Every day a feed pipe is taken off under a powder hopper by hand. This part is the hopper's half of that joint.
- Datum: the sealing face; the hopper is above.
- Joint: a DIN 32676 clamp with a flange of 119. The gasket's bead is centred on a 110 circle, and the clamp's flanks lean 20°.
- The clamp reaches 6.2 above the sealing face and must close without touching a weld.
- Above, it is welded to a cone whose outlet is 100 outside and 96.5 inside, and which widens at 30° from the axis.
- Powder falls through. Nothing may catch it, and the bore must suit food.
- It carries the feed pipe and the light pull of a rubber bellows.
- Height is scarce: whatever this part adds raises the hopper.
- 60 a year.

The clamp sets the flange: 119 across, a back at 20°, and a half-round groove of radius 1.6 on the 110 circle for the gasket's bead. What remains to choose is the neck.

I make the part 15 long in all. The weld to the cone then lies 8.8 above the clamp, so it can be ground without touching the flange, and its heat stays away from the sealing face. A longer neck would only lift the hopper. The straight part, a good 7 long, also gives the chuck a grip while the flange is cut.

The neck is 100 outside, like the cone's outlet, with a wall of 1.52. Its bore of 97 is a little wider than the cone's, so falling powder meets no ledge.

The sealing face has to be flat and true to the bore, which is turning work. Hollow bar of 316L saves most of the chips, and 60 a year need no tooling. The groove is turned too, and the part is polished after welding.

CAD program (build123d, mm):

```python
"""Cone ferrule."""

from math import radians, tan
from build123d import *

THIN = 1.52
NECK_R = 50
FERRULE_R = 59.5
FERRULE_LIP = 2.85
FERRULE_TAPER = 20
BEAD_R = 55
BEAD = 1.6
CONE_FERRULE_L = 15
CUT = Mode.SUBTRACT


def outline(*points):
    """A polygon; a third number rounds that corner."""
    flat = [p[:2] for p in points]
    if sum(a[0] * b[1] - b[0] * a[1] for a, b in zip(flat, flat[1:] + flat[:1])) < 0:
        flat.reverse()
    with BuildSketch() as section:
        Polygon(*flat, align=None)
        for x, y, radius in (p for p in points if len(p) == 3):
            fillet(section.vertices().sort_by_distance((x, y, 0))[0], radius)
    return section.sketch


def ferrule_back(r):
    return FERRULE_LIP + (FERRULE_R - r) * tan(radians(FERRULE_TAPER))


length = CONE_FERRULE_L

with BuildPart() as part:
    with BuildSketch(Plane.XZ):  # DIN 32676: flange 119, 20 degree back, gasket groove on 110
        add(outline((NECK_R - THIN, 0), (FERRULE_R, 0), (FERRULE_R, FERRULE_LIP, 0.8), (NECK_R, ferrule_back(NECK_R), 2), (NECK_R, length), (NECK_R - THIN, length)))
        with Locations((BEAD_R, 0)):
            Circle(BEAD, mode=CUT)
    revolve(axis=Axis.Z)

result = part.part
```
